- Closes the air end of a two-piston swivel drive, carries its adjustable stops and brings in the air.
- Seats on a housing end 52 mm wide (y ±26) and 29.5 mm deep (depth 0.5 to 30). Positions are (y, depth) from the swivel axis and the housing's front face.
- Stop sleeves, M14 × 1, pass through at (±14.5, 15). They are reset often. Locking collars, 21 mm across corners, seal on the outer face.
- Air leaves toward the housing at (21, 9.2) for the upper piston and (4.7, 25.4) for the lower. The housing holds the face seals.
- Two M5 hose connections, 4.5 mm of thread, both on the edge at y +26.
- Up to 8 bar; air and one stop together push the plate off with about 480 N.
- 400 a year.

Both hoses must enter one edge, yet the lower piston's air has to get past the upper stop sleeve. That fixes most of the plate.

It is 7 mm thick, which leaves 1 mm on each side of an M5 port. The front port meets a short 2 mm drilling to the upper feed. From the floor of the rear port, a 2 mm drilling slants away from the sleeve by 8° for 16 mm. It leaves 0.95 mm of metal beside the sleeve's thread; a straight one on the port's axis would cut into that thread.

Five countersunk M2.5 screws hold the plate: 480 N / 5 is 96 N each, or 28 MPa if they share evenly. I mill it from 7075, because the sleeve threads are used again and again, and anodise it black.

The model, in build123d:

```python
"""Stop plate.

Y and Z start from the brief's datum, but Z points out of the housing's front face, so depths are negative.
X runs along the stop sleeves from the swivel axis: the outer face is at -51.5, the housing's side at -44.5.
"""

import math
from dataclasses import dataclass
from build123d import *

PX = (1, 0, 0)
NX = (-1, 0, 0)
NY = (0, -1, 0)
SIDES = (1, -1)
PITCH = {2.5: 0.45, 3: 0.5, 4: 0.7, 5: 0.8, 13: 0.5}  # ISO coarse, but for 13, a fine thread that this plate does not use
FINE = 1  # pitch of the sleeve threads
CLEAR = {2.5: 2.7, 3: 3.4, 4: 4.5}  # ISO 273
SUNK_HEAD = 2.24  # ISO 10642 head, in thread diameters
DRILL_POINT, JIG_DRILL_POINT, FLAT_POINT = 140, 118, 180


@dataclass
class Holes:
    """Like holes: their mouths, the way into the metal, and a kind: drilled, flat, milled, reamed, bored or tapped."""
    name: str
    kind: str
    d: float
    depth: float
    way: tuple
    at: list
    through: bool = False
    lead: float = 0
    lead_angle: float = 45
    tip: float = DRILL_POINT

    @property
    def pitch(self):
        return PITCH.get(self.d, FINE)

    @property
    def core(self):
        if self.kind == "reamed":
            return round(self.d - (0.2 if self.d < 13 else 0.5), 1)
        return round(self.d - self.pitch, 2) if self.kind == "tapped" else self.d

    @property
    def core_depth(self):
        return self.depth + (0 if self.through else {"tapped": 1.6 * self.pitch, "reamed": 0.6}.get(self.kind, 0))

    @property
    def lead_depth(self):
        return self.lead / math.tan(math.radians(self.lead_angle))


def point_length(d, tip=DRILL_POINT):
    return d / 2 / math.tan(math.radians(tip / 2))


def countersunk(name, thread, depth, way, at):
    return Holes(name, "drilled", CLEAR[thread], depth, way, at, True, (SUNK_HEAD * thread - CLEAR[thread]) / 2)


HOUSING_X0 = -44.5
HOUSING_HALF = 26
HOUSING_BACK = -30
PAD_HEIGHT = 0.5
EDGE_CHAMFER = 1.5
RACK_Y = 14.5
RACK_Z = HOUSING_BACK / 2
RACK_AXES = [(s * RACK_Y, RACK_Z) for s in SIDES]
PLATE_THICK, PLATE_SCREW, PLATE_SCREW_EDGE = 7, 2.5, 3.2
PLATE_FACE = HOUSING_X0 - PLATE_THICK
PLATE_BACK_CHAMFER, PLATE_EDGE = 0.5, 0.2
PLATE_SCREW_Z = (-PAD_HEIGHT - PLATE_SCREW_EDGE, HOUSING_BACK + PLATE_SCREW_EDGE)
PLATE_SCREWS = [(s * (HOUSING_HALF - PLATE_SCREW_EDGE), z) for z in PLATE_SCREW_Z for s in SIDES] + [(0, PLATE_SCREW_Z[0])]
PORT, PORT_DEPTH = 5, 4.5  # M5 air ports, ISO 16030
PORT_X, PORT_Z = PLATE_FACE + PLATE_THICK / 2, (-8.2, -22.3)
AIR_WAY, BYPASS_START, BYPASS_ANGLE, BYPASS_LENGTH = 2, (20.5, -23.2), 8, 16
BYPASS_WAY = (-math.cos(math.radians(BYPASS_ANGLE)), -math.sin(math.radians(BYPASS_ANGLE)))
FEEDS = [(21, -9.2), tuple(p + BYPASS_LENGTH * w for p, w in zip(BYPASS_START, BYPASS_WAY))]  # where each chamber's air leaves the plate
PLATE_HOLES = countersunk("screw holes", PLATE_SCREW, PLATE_THICK, PX, [(PLATE_FACE, *p) for p in PLATE_SCREWS])
SLEEVE_THREADS = Holes("sleeve threads", "tapped", 14, PLATE_THICK, PX, [(PLATE_FACE, *p) for p in RACK_AXES], True)
SWIVEL_PORTS = Holes("swivel ports", "tapped", PORT, PORT_DEPTH, NY, [(PORT_X, HOUSING_HALF, z) for z in PORT_Z], tip=FLAT_POINT)
BYPASS = Holes("bypass", "drilled", AIR_WAY, BYPASS_LENGTH + 0.4, (0, *BYPASS_WAY), [(PORT_X, *BYPASS_START)], tip=JIG_DRILL_POINT)
TRANSFERS = Holes("air transfers", "drilled", AIR_WAY, PLATE_THICK / 2 + 0.5, NX, [(HOUSING_X0, *p) for p in FEEDS])


def outline(plane, corners):
    with BuildSketch(plane) as sketch:
        with BuildLine():
            Polyline(*corners, close=True)
        make_face()
    return sketch.sketch


def half_section(steps):
    """What lies between a turned outline and the Z axis."""
    corners = [(0, steps[0][1]), *[(d / 2, z) for d, z in steps], (0, steps[-1][1])]
    return outline(Plane.XZ, list(dict.fromkeys(corners)))


def turn(steps, mode=Mode.ADD):
    revolve(half_section(steps), Axis.Z, mode=mode)


def cut_holes(*sets):
    for h in sets:
        steps = [(h.d + 2 * h.lead, 0), (h.d, h.lead_depth), (h.d, h.depth)]
        if h.kind in ("drilled", "reamed", "tapped") and not h.through:
            steps += [(h.core, h.depth), (h.core, h.core_depth), (0, h.core_depth + point_length(h.core, h.tip))]
        with BuildPart(mode=Mode.PRIVATE) as hole:
            turn(steps)
        with Locations(*[Plane(origin=p, z_dir=h.way) for p in h.at]):
            add(hole.part, mode=Mode.SUBTRACT)


def mirrored(corners):
    """A closed outline from its right half."""
    return corners + [(-x, y) for x, y in reversed(corners)]


def plate_outline():
    return outline(Plane.YZ.offset(PLATE_FACE), mirrored([(HOUSING_HALF - PLATE_BACK_CHAMFER, HOUSING_BACK), (HOUSING_HALF, HOUSING_BACK + PLATE_BACK_CHAMFER),
                                                          (HOUSING_HALF, -PAD_HEIGHT - EDGE_CHAMFER), (HOUSING_HALF - EDGE_CHAMFER, -PAD_HEIGHT)]))


with BuildPart() as part:
    extrude(plate_outline(), PLATE_THICK, dir=PX)
    chamfer(part.edges().group_by(Axis.X)[0], PLATE_EDGE)
    cut_holes(SLEEVE_THREADS, PLATE_HOLES, SWIVEL_PORTS, BYPASS, TRANSFERS)

result = part.part
```
